This end plate of a vacuum capacitor closes the tube, serves as a 70 A terminal and holds the tuning drive. Measured down from the flat copper bar bolted on it by six M4 screws on a 57 mm circle, reaching 6 mm in, it meets: a collar of 69.6 mm bore and 72 mm outside, ending at 12.05 mm; a bellows of 40 mm bore, ending at 15 mm; a bush 22.97 mm across that reaches to 48.7 mm, with a 26 mm flange whose underside lies at 18.5 mm; and a drive cap with an M27 × 0.75 thread, which clamps that flange and passes on up to 800 N when the motor stalls. A sliding sleeve, 19.98 mm with a 15.97 mm stem, has its shoulder at 48.5 mm when lowest, and must be caught within 1 mm below that if the drive is removed. Collar and bellows are brazed vacuum-tight; 3,000 a year.

One piece of oxygen-free copper carries the current, the vacuum seal and the guide, so the guide's bore, the bush's seat and the cap's thread can be turned in one chucking. It is forged near to shape, because ring and long guide would waste much solid bar.

The ring is 64 mm outside, 50 mm inside and 11 mm high. Its M4 screws reach 6 mm in, one and a half times their diameter, since brazing leaves the copper soft; the holes are threaded 8 mm deep, so that the screws don't bottom. The drill stops at 10 mm, short of the 4 mm plate, so no hole can leak.

A 69.5 mm plug centres the collar under a 71.2 mm lip, and a 39.9 mm boss centres the bellows. Each leaves 0.1 mm for filler.

The guide is 30 mm outside with a 23 mm bore. Its 26.2 mm seat takes the bush flange. At the bottom a 2 mm ledge with a 17 mm bore passes the stem and catches the sleeve's shoulder after 0.5 mm.

The part in CadQuery (millimetres):

```python
"""Top plate. z = 0 is the foot of the ring; the copper bar lies on the ring's top, at z = 11."""

import cadquery as cq

EDGE = 0.3
BRAZE_PLAY = 0.1
COLLAR_BORE = 69.6
RING_D, RING_BORE, RING_H, RING_FILLET = 64, 50, 11, 0.8
MOUNT_CIRCLE, MOUNT_N, MOUNT_THREAD, MOUNT_SINK = 57, 6, 4, 4.8
MOUNT_PITCH, MOUNT_DEPTH, MOUNT_DRILL_DEPTH = 0.7, 8, 10
LIP_D, LIP_H = 71.2, 1
PLATE_T = 4
PLATE_D = COLLAR_BORE - BRAZE_PLAY
GUIDE_D, GUIDE_BORE, GUIDE_L = 30, 23, 36
LEDGE_T, LEDGE_BORE = 2, 17  # catches the sleeve when the drive is removed
CAP_THREAD = 27
SEAT_THREAD_L = 6.2
SEAT_D = 26.2
SEAT_DEPTH = 7.5
BELLOWS_BORE = 40
CUFF_H, CUFF_LEAD = 2, 0.5
CUFF_SEAT_D = BELLOWS_BORE - BRAZE_PLAY


def disc(d, z0, z1):
    """A round disc between two heights, for a boss or a bore."""
    return cq.Workplane("XY").workplane(offset=z0).circle(d / 2).extrude(z1 - z0)


def rims(z, d):
    """Selects the round edges at height z, up to diameter d."""
    r = d / 2 + 0.1
    return cq.selectors.BoxSelector((-r, -r, z - 0.1), (r, r, z + 0.1), boundingbox=True)


def end_plate():
    """The mounting ring stands on z = 0; the plate below it plugs the collar."""
    ring = disc(RING_D, 0, RING_H).cut(disc(RING_BORE, 0, RING_H)).edges(">Z").chamfer(EDGE)
    plug = disc(PLATE_D, -PLATE_T, -LIP_H).edges("<Z").chamfer(EDGE)
    return (
        ring.union(disc(LIP_D, -LIP_H, 0))
        .union(plug)
        .edges(rims(0, RING_D))
        .fillet(RING_FILLET)
        .faces(">Z")
        .workplane(origin=(0, 0, RING_H))
        .polarArray(MOUNT_CIRCLE / 2, 0, 360, MOUNT_N)
        .cskHole(MOUNT_THREAD, MOUNT_SINK, 90, MOUNT_DEPTH)
        .faces(">Z")
        .workplane(origin=(0, 0, RING_H))
        .polarArray(MOUNT_CIRCLE / 2, 0, 360, MOUNT_N)
        .hole(MOUNT_THREAD - MOUNT_PITCH, MOUNT_DRILL_DEPTH)
    )


end = -PLATE_T - GUIDE_L
cuff = disc(CUFF_SEAT_D, -PLATE_T - CUFF_H, -PLATE_T).edges("<Z").chamfer(CUFF_LEAD)
guide = disc(GUIDE_D, end, -PLATE_T).edges("<Z").chamfer(EDGE)

result = (
    end_plate()
    .union(cuff)
    .union(guide)
    .cut(disc(LEDGE_BORE, end, 0))
    .cut(disc(GUIDE_BORE, end + LEDGE_T, 0))
    .cut(disc(SEAT_D, -SEAT_DEPTH, 0))
    .cut(disc(CAP_THREAD, -SEAT_THREAD_L, 0))
    .edges(rims(-SEAT_DEPTH, GUIDE_BORE))
    .chamfer(EDGE)
)
```
